In a delivery robot, the well of each sprung drive wheel lies beside the power electronics. This wall keeps mop water and dirt from the well off them. Two per robot make 600 a year.

Heights are from the floor, x is from the robot's middle toward the rear.

- It stands on a floor plate at 62 mm, in the plane y = 132 (outer face).
- At the front it meets a cross member's face at x = 182; at the rear, the edge of a castor's steel hood at x = 282. The hood's upright flange is straight up to 137 mm and then bends over, to a top at 147 mm; at this wall's outer face the bend is 145 mm high.
- The tallest unit behind it reaches 164 mm, with its side at y = 123, from x = 227 to 323.
- A 16 mm pivot bore at x = 205, height 82.5 mm, sits in a plate against the outer face. It is reamed after welding, and the reamer runs out through this wall.
- It need carry no load: the pivot's plate is welded to it, but also to the floor plate and the cross member, which take the pivot's load.

No load relies on this wall, so 1.5 mm S235 is enough, laser cut flat and stitch welded to the floor, cross member, hood and pivot plate. The pivot plate strains it a little, but has its own welds to the floor and cross member. It fills the 100 mm between the cross member and the hood. Its top is at 165 mm, just over the tallest unit it shields, so the wall is 103 mm high. Its inner face is at y = 130.5, which leaves 7.5 mm to that unit.

The upper rear corner is square, and a tongue from 146 to 165 mm high runs on over the hood to x = 325, 2 mm past the tallest unit. A corner with a 30 mm radius would leave the hood before its bend, but also leave that unit open to splashes: from x = 260 the edge would lie below the unit's top, by 29 mm at the hood, and from there to x = 323 the hood alone is 17 mm too low.

The hood could not come down past the tongue, so the wall is welded in after it. A bead of seam sealer closes the 1 mm gap between the tongue and the hood's bend.

A 20 mm hole on the pivot's axis gives the 16 mm reamer 2 mm all round. Without it the tool would cut into thin sheet at the end of its stroke and could be pushed off line.

The model, in CadQuery:

```python
"""Splash wall. It runs up to a rear castor's hood, with a tongue over it, and keeps the dirt of the drive wheel's well from the power electronics.
x and z are the robot's, with z up from the floor; y = 0 is the middle of the sheet, which stands at y = 131.25 in the robot."""

import cadquery as cq

FLOOR_Z = 59
FLOOR_T = 3
FLOOR_TOP = FLOOR_Z + FLOOR_T
REAR_X = 181
CROSS_T = 2
SPLASH_T = 1.5
SPLASH_TOP = 165
TONGUE_FOOT = 146  # 1 mm over the hood's bend
TONGUE_END = 325  # 2 mm past the tallest unit
HOOD_L = 140
CASTOR_X = 352
TYRE_D = 165
AXLE_Z = TYRE_D / 2  # the drive wheels stand on the floor, and the pivot is level with their axles
PIVOT_X = 205
PIN_D = 16

result = (
    cq.Workplane("XZ")
    .moveTo(REAR_X + CROSS_T / 2, FLOOR_TOP)
    .lineTo(CASTOR_X - HOOD_L / 2, FLOOR_TOP)
    .lineTo(CASTOR_X - HOOD_L / 2, TONGUE_FOOT)
    .lineTo(TONGUE_END, TONGUE_FOOT)  # the tongue runs on over the hood
    .lineTo(TONGUE_END, SPLASH_TOP)
    .lineTo(REAR_X + CROSS_T / 2, SPLASH_TOP)
    .close()
    .moveTo(PIVOT_X, AXLE_Z)
    .circle(PIN_D / 2 + 2)  # the reamer runs out here
    .extrude(SPLASH_T / 2, both=True)
)
```
